Before a busway plug's live fingers touch the bars, its steel body must already be earthed to the duct, through one contact above the duct and one below, so 6,000 a year are needed. Relative to the duct's face and mid-height with the plug home, the contact sits in a steel flange whose foot has its rear face 3.5 mm in front of the duct's face, with two 3 mm rivets 12 mm apart and 70 mm up, and whose web runs back 86 mm up, bending away from the duct at 41 to 44 mm behind the face; the duct's top is 84 mm up. The fingers reach the bars 18 mm before home and earth must lead by at least 5 mm, the duct's edge must not catch the contact as it slides past indoors, and a 10 kA earth fault flows until a fuse clears.

Only 2 mm lies between flange and duct, so the contact is a shallow bow of thin strip: 301 stainless spring steel, 0.5 mm thick and 24 mm wide, stamped and left bare so that it conducts where it rubs.

Its foot is riveted to the flange. Its free end rests where the flange bends away, and curls up round that bend, with a 3 mm inside radius, until it slopes at 45 degrees. A straight end would clear the duct's top by only 1.75 mm. But the flange lets the plug sink by 2 mm, and then a straight end would stand 0.25 mm in the way and the duct's edge would catch it. The curled end clears the duct's top by 2.6 mm, so even then the duct's edge meets a slope and not an end. The duct first touches the bow about 31 mm before home, 13 mm ahead of the fingers.

The knee stands about 1.4 mm into the duct's path. If both ends pivot, it presses with roughly 48 x 190,000 x 0.25 x 1.4 / 44³ = 37 N. The knee has a 10 mm radius. The bend at the foot has 2 mm, four thicknesses, because spring strip cracks when it is folded tighter.

Whether the contact survives the fault current is to be tested.

CAD program (build123d, mm):

```python
"""Ground spring. A bow in the upper flange; it rubs the duct's top before the fingers reach the bars.

y runs back from the face of the plug's cover, so the duct's face is at y = 160; z runs up from mid-height.
"""

from build123d import *

T = 1.5                                     # sheet, and its inside bend radius
DEPTH = 155
FLANGE_Z = 87.5
FLANGE_FOOT = 60
PLAY = 0.2
GROUND_T, GROUND_W, GROUND_RIVET, GROUND_PITCH, GROUND_Z = 0.5, 24, 3, 12, 70
GROUND_KNEE, GROUND_CURL, GROUND_TIP = (180, 82.7), (202.6, 85.9), (203.5, 86.8)    # the tip curls up round the flange's bend, out of the duct's way even if the plug sinks by 2 mm


def strip(points, t=T, radii=None):
    """Section of a bent strip about its centre line; inside radii are one thickness unless given."""
    with BuildSketch() as section:
        with BuildLine():
            FilletPolyline(points, radius=[r + t / 2 for r in radii or [t] * (len(points) - 2)])
        trace(line_width=t)
    return section.sketch


def behind(y):
    """The plane parallel to the cover at a depth y; it faces forward."""
    return Plane.XZ.offset(-y)


foot, leg = DEPTH + T + GROUND_T / 2, FLANGE_Z - T - GROUND_T / 2
with BuildPart() as spring:
    with BuildSketch(Plane.YZ):
        add(strip([(foot, FLANGE_FOOT + 2), (foot, leg), GROUND_KNEE, GROUND_CURL, GROUND_TIP], GROUND_T, [4 * GROUND_T, 20 * GROUND_T, 6 * GROUND_T]))
    extrude(amount=GROUND_W / 2, both=True)
    with Locations(behind(DEPTH)), Locations((0, GROUND_Z)), GridLocations(GROUND_PITCH, 0, 2, 1):
        Hole((GROUND_RIVET + PLAY) / 2)

result = spring.part
```
